A carbon propeller with a hub 20 mm across and 3 mm thick sits on a drone motor, and this part spreads the clamping force over the top of that hub. The motor offers two M3 threads 12 mm apart, one each side of a 4 mm shaft that stands 1.6 mm above the hub, and the screws have 5.7 mm button heads. Full throttle brings 27.5 N of lift and 0.62 N m at up to 7,400 rpm, outdoors; four go on each aircraft, 240 a year.

Screw heads alone would dig into the carbon hub, so a disc goes between. It spins at 7,400 rpm, and turning from 6061-T6 bar keeps it round and balanced; the screw holes are drilled in a jig and the disc is anodised red.

It is 19 mm across, just inside the 20 mm hub, so no edge overhangs. With 2 mm of thickness the 1.6 mm of shaft disappears in its 4.2 mm bore and can't hold the disc off the hub. The two 3.2 mm holes stand 12 mm apart. There a 5.7 mm head reaches out to a radius of 8.85 mm, and the top stays flat to 9 mm inside its 0.5 mm chamfer, so the heads bear fully.

If the clamping ever slackened, the screws would carry 0.62 N m / 12 mm = 52 N each, which is little for M3.

The part in CadQuery (millimetres):

```python
"""Propeller plate."""

import cadquery as cq

M3_CLEAR = 3.2
M4_CLEAR = 4.2
PROP_SCREWS = 12
PROP_PLATE_D = 19
PROP_PLATE_T = 2
PROP_PLATE_EDGE = 0.5

result = (
    cq.Workplane("XY")
    .circle(PROP_PLATE_D / 2)
    .extrude(PROP_PLATE_T)
    .faces(">Z")
    .edges()
    .chamfer(PROP_PLATE_EDGE)
    .faces(">Z")
    .workplane(origin=(0, 0, PROP_PLATE_T))
    .hole(M4_CLEAR)
    .faces(">Z")
    .workplane(origin=(0, 0, PROP_PLATE_T))
    .pushPoints([(-PROP_SCREWS / 2, 0), (PROP_SCREWS / 2, 0)])
    .hole(M3_CLEAR)
)
```
